Datum: the axis of the lifting pin, which runs along the beam.
- One of two eyes by which a rope hoist lifts a 3.5 m wide underwater grab.
- Beam: top 145 mm below the axis, reaching from 165 mm behind it to 35 mm ahead. Its edges are rounded to 10 mm, so the flat runs from 155 mm behind to 25 mm ahead.
- A bearing boss, 80 mm outside, is welded into this part on the axis.
- Two 8 mm ribs, 65 mm high, stand on the beam against its two faces, 16 mm ahead of the axis.
- The hoist's fork straddles it with a 54 mm gap. Spacer tubes across the fork pass no nearer than 81 mm to the axis.
- With slack rope the fork must be able to lean back by 45 degrees.
- Load: if the grab jams on one side, the hoist's whole pull, 40 kN.
- Wet, with silt. 24 a year.

All 40 kN may hang on one eye, and the pin doesn't stand over the middle of the beam. So the plate has a long foot: 180 mm, from 155 mm behind the pin to 25 mm ahead. The pull passes 65 mm ahead of the foot's centre. At the weld that gives 40,000 / (15 × 180) + 40,000 × 65 / (15 × 180² / 6) = 47 MPa in 15 mm plate.

The head is a 66 mm radius round the pin, 15 mm inside the spacers' path. With the 80.4 mm hole for the boss, 25.8 mm of plate remain on each side: 40,000 / (2 × 25.8 × 15) = 52 MPa, before the boss helps.

From the head the rear edge slopes down to a low shoulder, which makes room for the fork to lean back when the rope is slack.

It is laser-cut S355, welded to the beam, and coated with epoxy because it works under water.

CAD program (build123d, mm):

```python
"""Lifting lug. The lifting pin's axis stands at x 70, y -320; x points ahead, y up, and z along the pin."""

import math
from build123d import *

def along(point, angle, distance):
    """The point that lies a distance from another, at an angle from +x."""
    return (point[0] + distance * math.cos(math.radians(angle)), point[1] + distance * math.sin(math.radians(angle)))


def heading(a, b):
    return math.degrees(math.atan2(b[1] - a[1], b[0] - a[0]))


def nose(before, centre, radius, after):
    """The rounded corner that leads an outline clockwise round a pin."""
    come = heading(before, centre) + math.degrees(math.asin(radius / math.dist(before[:2], centre)))
    leave = heading(centre, after) - math.degrees(math.asin(radius / math.dist(after[:2], centre)))
    half = (come - leave) % 360 / 2
    return (*along(centre, come + 90 - half, radius / math.cos(math.radians(half))), radius)


WELD_PLAY = 0.4  # of a cut hole round what is welded into it
FORK_GAP = 54
LUG_T = 15
STRAP_PIN = (0, -320)
LUG_PIN = (70, STRAP_PIN[1])
TOP = -465
LUG_R, LUG_BOSS = 66, dict(outside=[(80, FORK_GAP - 1)], bore=[(56, FORK_GAP - 1)])
LUG_BACK, LUG_FRONT, LUG_SHOULDER = -85, 95, -375


def outline(corners):
    with BuildSketch() as sketch:
        with BuildLine():
            Polyline([corner[:2] for corner in corners], close=True)
        make_face()
        for x, y, *radius in corners:
            if radius:
                fillet(sketch.vertices().sort_by_distance((x, y, 0))[0], radius[0])
    return sketch.sketch


shoulder, front = (LUG_BACK, LUG_SHOULDER, 30), (LUG_FRONT, TOP)
with BuildPart() as piece:
    extrude(outline([(LUG_BACK, TOP), shoulder, nose(shoulder, LUG_PIN, LUG_R, front), front]), LUG_T)
    with Locations(LUG_PIN):
        Hole((LUG_BOSS["outside"][0][0] + WELD_PLAY) / 2)

result = piece.part
```
